A flat steel arm carries the tail fin of a robotic fish out through a slot in the hull. It needs a smooth cover that also keeps fingers out. Distances run aft from the tail's pivot axis.
- The arm's neck is 12 mm thick and 25 mm high. It leaves an upright post, which ends at 9 mm, with rounded corners.
- The slot is 41 mm wide and 33 mm high, in a wall between 12 and 15 mm.
- The tail swings up to 24.6° each way; the gap in the slot must stay well below a 12 mm fingertip throughout.
- The fin's root starts at 41 mm. It is 22 mm thick and 30 mm high, and the cover should run into it flush.
- The cover goes on from aft, before the slotted wall and the fin. The arm takes all the tail's load.
- Pool water and knocks from handling. Two a year.

Only a round body keeps a constant gap while it turns, so the front of the sleeve is a half barrel of 23 mm radius about the pivot axis. In the slot it leaves about 3 mm a side at the outer face and 1 mm at the inner. Beyond about 21° of swing the straight neck behind it narrows the outer gap on one side, to 1.4 mm at 24.6°. A straight-sided neck alone would open a wide gap on one side at each end of the swing. The barrel covers 90° either way from aft, enough to fill the slot at 24.6° too.

Behind it the sleeve is 22 mm wide and 30 mm high, to match the fin's root, and stops 1 mm short of it with rounded corners.

The channel has 0.3 mm of play on each side of the arm and 0.4 mm above and below. Its mouth is cut to the arm's own outline, so it seats on the rounded corners at the post. Epoxy in the play holds it there; loose, it could slide 1 mm aft and touch the slot's inner edge at full swing. With no load to carry, and with that shape, it is a powder print in PA12.

The model, in CadQuery:

```python
"""Neck sleeve. It lies on its side: x runs forward, with the pivot axis at x = 20, y is the fish's height and z its width."""

import cadquery as cq

GAP = 0.3
BARREL_R = 23
PIVOT_X = 20
ARM_T, POST_W = 12, 18
NECK_Z, TONGUE_PLAY = 12.5, 0.4
NECK_X, NECK_H, NECK_R = -20, 30, 8
NECK_ROOF_X = NECK_X + 2  # the walls over and under the channel end bluntly, short of the sleeve's rounded end
NECK_W = 22


def both_halves(points):
    return [*points, *[(x, -z) for x, z in reversed(points)]]


front = PIVOT_X - POST_W / 2
sleeve = (
    cq.Workplane("XY")
    .polyline(both_halves([(front, NECK_H / 2), (NECK_X, NECK_H / 2)]))
    .close()
    .extrude(NECK_W / 2, both=True)
    .edges("|Z")
    .edges("<X")
    .chamfer(2.5)
    .edges("|Z")
    .edges(">>X[1]")
    .fillet(NECK_R)
)

# the half barrel round the pivot
barrel = (
    cq.Workplane("XZ")
    .moveTo(PIVOT_X, BARREL_R)
    .threePointArc((PIVOT_X - BARREL_R, 0), (PIVOT_X, -BARREL_R))
    .close()
    .extrude(NECK_H / 2, both=True)
)

# the channel, whose mouth seats on the arm's fillets
z = NECK_Z + TONGUE_PLAY
channel = (
    cq.Workplane("XY")
    .polyline(both_halves([(PIVOT_X, z), (NECK_ROOF_X, z), (NECK_ROOF_X, NECK_H), (NECK_X, NECK_H)]))
    .close()
    .extrude(ARM_T / 2 + GAP, both=True)
)
arm = (
    cq.Workplane("XY")
    .polyline(both_halves([(PIVOT_X, NECK_H), (front, NECK_H), (front, NECK_Z), (NECK_X, NECK_Z)]))
    .close()
    .extrude(ARM_T / 2 + GAP, both=True)
    .edges("|Z")
    .edges(">>X[1]")
    .fillet(3)
)

result = sleeve.union(barrel).cut(channel.union(arm))
```
